An unmanned aircraft lands on the ring round its belly camera's window, and this piece joins that ring to the airframe, takes 850 N from it and keeps rain out; 60 a year. From the window's centre at ground level (z up), the ring is 118 mm across with a 113 mm bore from z 6 up and a skirt ending at z 14, its inner edge chamfered by 0.4 mm there, and comes off downward after four radial M2.5 screws at z 10, 30° either side of the span line; it holds a 100 mm pane with its top at z 7 and a 3 mm foam gasket above that, to be squeezed by a third, round a clear view of 90 mm. The gasket has a 4 mm gap on its aft side, 50° from the span line, which drains the pane through a 2 mm hole in the ring. The 0.75 mm belly shell has a 118.4 mm opening whose edge rises from about z 3 to z 20 at the sides, and four struts, 4 mm thick, come down at x ±32 with feet from y ±44 to ±50 at z 16.3.

The landing load should go straight from ring to struts and leave the thin shell out of it. The ring's skirt stands under a 2.2 mm floor at z 14, and each strut's foot stands on that floor across the skirt. A quarter of 850 N on a 6 x 4 mm foot is 9 MPa. The chamfer leaves the skirt's end 2.1 mm wide, and only about 9.6 mm² of the foot lies right above it, so the floor bears up to 22 MPa there; sintered PA12 yields at some 45 MPa. Four slotted shoes, 8 mm wide, keep the feet upright.

The rim must follow a curved belly and still carry a flat floor, which suits sintered PA12. A 1 mm flange, 6 mm wide, is bonded inside the shell.

Below the floor, a 112.6 mm spigot centres the ring. It ends at z 9, so the gasket between it and the pane is squeezed from 3 to 2 mm. Its ledge is open to 94 mm and stays out of the 90 mm view.

The ring is changed often, so its screws go into metal inserts. Their holes are blind, in four bosses inside the spigot, and let no water through.

The part in build123d (millimetres):

```python
"""Window collar. The aircraft lands on the window's ring, whose load four shoes hand to the struts. Its spigot centres the ring and presses the gasket.

The origin lies at ground level under the tip of the nose, 198 mm ahead of the window's centre; x runs along the span, y aft and z up."""

import math
from build123d import *

LEFT, RIGHT = 1, -1
SIDES = {"left": LEFT, "right": RIGHT}
BOND = 0.1  # glue line
SLIP = 0.3  # play of a rod, tube or disc in a sintered or laser-cut hole
PLY = 3  # frames
POD = [(0, 14, 64, 70), (9, 27, 50, 83), (35, 46, 31, 105), (80, 65, 14, 131), (150, 85, 4, 152), (240, 97, 3, 158), (340, 92, 11, 152), (450, 77, 31, 149),
       (570, 60, 52, 148), (700, 47, 67, 146), (850, 37, 77, 140), (1050, 26, 82, 130), (1400, 16, 84, 116)]
POD_WALL = 0.75
POD_ROOM = POD_WALL + 0.15  # what is bonded in lies this far under the outer face
FLANGE_T, FLANGE_W, WALL, GAP = 1, 6, 1.2, 0.2  # of what is let into the shells
DECK_Z = 91
FLOOR_FRAMES = (114, 300)
STRUT_X, STRUT_T, STRUT_FOOT, STRUT_TOE, STRUT_HEAD, STRUT_TAB = 32, 4, (44, 50), 23, 18, (84, 88)  # four struts take the landing from the window ring to the deck
BULKHEAD_RIM = 10
WINDOW_Y = 198
RING_D = 118
WINDOW_D = 90
RING_SOLE = 5
RING_H = 14
RING_WALL = 2.5
RING_SCREW_Z, RING_SCREW_ANGLES, RING_INSERT, RING_BOSS = 10, (30, 150, 210, 330), (3.5, 4), 7.4  # flush in its flanks: ring and pane come off from outside
PANE_T = 2
GASKET_T = 3
COLLAR_FLOOR = 2.2
COLLAR_LEDGE = 1.6
SQUEEZE = 1 / 3
CUT = Mode.SUBTRACT
Z = Vector(0, 0, 1)


def sin(degrees):
    return math.sin(math.radians(degrees))


def cos(degrees):
    return math.cos(math.radians(degrees))


def block(x0, x1, y0, y1, z0, z1):
    return Solid.make_box(abs(x1 - x0), abs(y1 - y0), abs(z1 - z0), Plane((min(x0, x1), min(y0, y1), min(z0, z1))))


def rod(d, start, way, length):
    return Solid.make_cylinder(d / 2, length, Plane(start, z_dir=way))


def frame(origin, z_dir, x_dir=None):
    return Plane(origin, x_dir=x_dir, z_dir=z_dir).location


def smooth(rows):
    """A natural cubic spline through rows: a function of the first column that gives the others."""
    t = [row[0] for row in rows]
    h = [b - a for a, b in zip(t, t[1:])]
    columns = []
    for v in list(zip(*rows))[1:]:
        bow = [0.0] * len(t)
        for k in [*range(1, len(t) - 1)] * 40:
            kink = (v[k + 1] - v[k]) / h[k] - (v[k] - v[k - 1]) / h[k - 1]
            bow[k] = (6 * kink - h[k - 1] * bow[k - 1] - h[k] * bow[k + 1]) / (2 * (h[k - 1] + h[k]))
        columns.append((v, bow))

    def at(s):
        k = min(max(sum(s >= a for a in t) - 1, 0), len(t) - 2)
        a, b = (t[k + 1] - s) / h[k], (s - t[k]) / h[k]
        return [a * v[k] + b * v[k + 1] + ((a**3 - a) * bow[k] + (b**3 - b) * bow[k + 1]) * h[k] ** 2 / 6 for v, bow in columns]
    return at


POD_CURVE = smooth([(math.sqrt(y + 3), *row) for y, *row in POD])


def drawn_in(curve, y, inset):
    """Half width, underside and top of a body at y, inset square to its face."""
    return [v + way * inset * math.hypot(1, (b - a) / 0.2) for v, a, b, way in zip(curve(y), curve(y - 0.1), curve(y + 0.1), (-1, 1, -1))]


def pod_row(y, inset=0.0):
    return drawn_in(lambda at: POD_CURVE(math.sqrt(at + 3)), y, inset)


def oval(y, half, low, high, seam):
    points = [(half * cos(seam + 15 * k), y, (low + high) / 2 + (high - low) / 2 * sin(seam + 15 * k)) for k in range(24)]
    return Wire([Edge.make_spline(points, periodic=True, parameters=list(range(25)))])


def pod_stations(y0, y1):
    a, b = math.sqrt(y0 + 3), math.sqrt(y1 + 3)
    count = max(round((b - a) * 1.3), 6)
    return [(a + (b - a) * k / count) ** 2 - 3 for k in range(count + 1)]


def pod_body(y0, y1, inset=0.0, seam=90):
    return Solid.make_loft([oval(y, *pod_row(y, inset), seam) for y in pod_stations(y0, y1)])


def sunk_seat(plan, y0, y1, floor, height):
    """A tub that is bonded into an opening of the belly by a flange inside. plan(grow, z0, z1) is its outline, from its seat up."""
    def beyond(grow):
        return plan(FLANGE_W + 1, -13, height + 1) - plan(grow, -14, height + 2)

    with BuildPart() as seat:
        add(plan(FLANGE_W, -12, height) - (pod_body(y0, y1, POD_ROOM + 7) & plan(FLANGE_W + 1, floor, height + 1)))
        add(beyond(0) - pod_body(y0, y1, POD_ROOM), mode=CUT)
        add(beyond(GAP + WALL) & pod_body(y0, y1, POD_ROOM + FLANGE_T), mode=CUT)
        add([plan(GAP, -13, 0), plan(-WALL, floor, height + 1)], mode=CUT)
    return seat.part


def on_ring(angle, z):
    """On the ring's flank, z pointing out of it."""
    return frame((RING_D / 2 * cos(angle), RING_D / 2 * sin(angle), z), (cos(angle), sin(angle), 0))


WINDOW = Pos(0, WINDOW_Y)
RING_SCREWS = [on_ring(angle, RING_SCREW_Z) for angle in RING_SCREW_ANGLES]
RING_BORE, RING_GRIP = RING_D - 2 * RING_WALL, RING_WALL + GAP
GASKET_TOP = RING_SOLE + PANE_T + GASKET_T * (1 - SQUEEZE)
STRUT_SOLE = RING_H + COLLAR_FLOOR + BOND


def strut_outline(way):
    """In y and z, ahead of the window (way -1) or behind it: from a shoe on the collar, over the ring, into the corner of deck and floor frame."""
    reach = (FLOOR_FRAMES[1] - WINDOW_Y if way > 0 else WINDOW_Y - FLOOR_FRAMES[0] - PLY) - BOND
    tab = [(reach, STRUT_TAB[0]), (reach + PLY, STRUT_TAB[0]), (reach + PLY, STRUT_TAB[1]), (reach, STRUT_TAB[1])]
    points = [(STRUT_FOOT[0], STRUT_SOLE), (STRUT_FOOT[1], STRUT_SOLE), (reach, DECK_Z - BULKHEAD_RIM), *tab, (reach, DECK_Z - BOND), (reach - STRUT_HEAD, DECK_Z - BOND),
              (STRUT_FOOT[0], STRUT_TOE)]
    return Face(Wire.make_polygon([(WINDOW_Y + way * d, z) for d, z in points[::way]]))


feet, wide = [(side * STRUT_X, way) for side in SIDES.values() for way in (-1, 1)], STRUT_T / 2 + 2
spigot, boss = RING_BORE - 2 * GAP, RING_GRIP + RING_INSERT[1] + 1.7
with BuildPart() as collar:
    add(sunk_seat(lambda grow, z0, z1: rod(RING_D + 2 * grow, (0, WINDOW_Y, RING_H + z0), Z, z1 - z0), WINDOW_Y - 75, WINDOW_Y + 75, COLLAR_FLOOR, 18))
    add(WINDOW * rod(spigot, (0, 0, GASKET_TOP), Z, RING_H - GASKET_TOP))
    add([WINDOW * rod(spigot - 2 * WALL, (0, 0, GASKET_TOP + COLLAR_LEDGE), Z, RING_H), WINDOW * rod(WINDOW_D + 4, (0, 0, 0), Z, RING_H)], mode=CUT)
    add([WINDOW * (place * rod(RING_BOSS, (0, 0, 0), -Z, boss) & rod(spigot, (0, 0, 0), Z, RING_H)) for place in RING_SCREWS])
    add([WINDOW * place * rod(RING_INSERT[0], (0, 0, 1 - RING_GRIP), -Z, RING_INSERT[1] + 1.8) for place in RING_SCREWS], mode=CUT)  # blind, for M2.5 inserts
    for x, way in feet:
        add(block(x - wide, x + wide, WINDOW_Y + way * (STRUT_FOOT[0] - 2), WINDOW_Y + way * RING_D, RING_H, STRUT_TOE - 0.5) & rod(RING_D - 1, (0, WINDOW_Y, 0), Z, 30))
        with BuildSketch(Plane.YZ.offset(x)):
            add(strut_outline(way))
            offset(amount=BOND, kind=Kind.INTERSECTION)
        extrude(amount=(STRUT_T + SLIP) / 2, both=True, mode=CUT)

result = collar.part
```
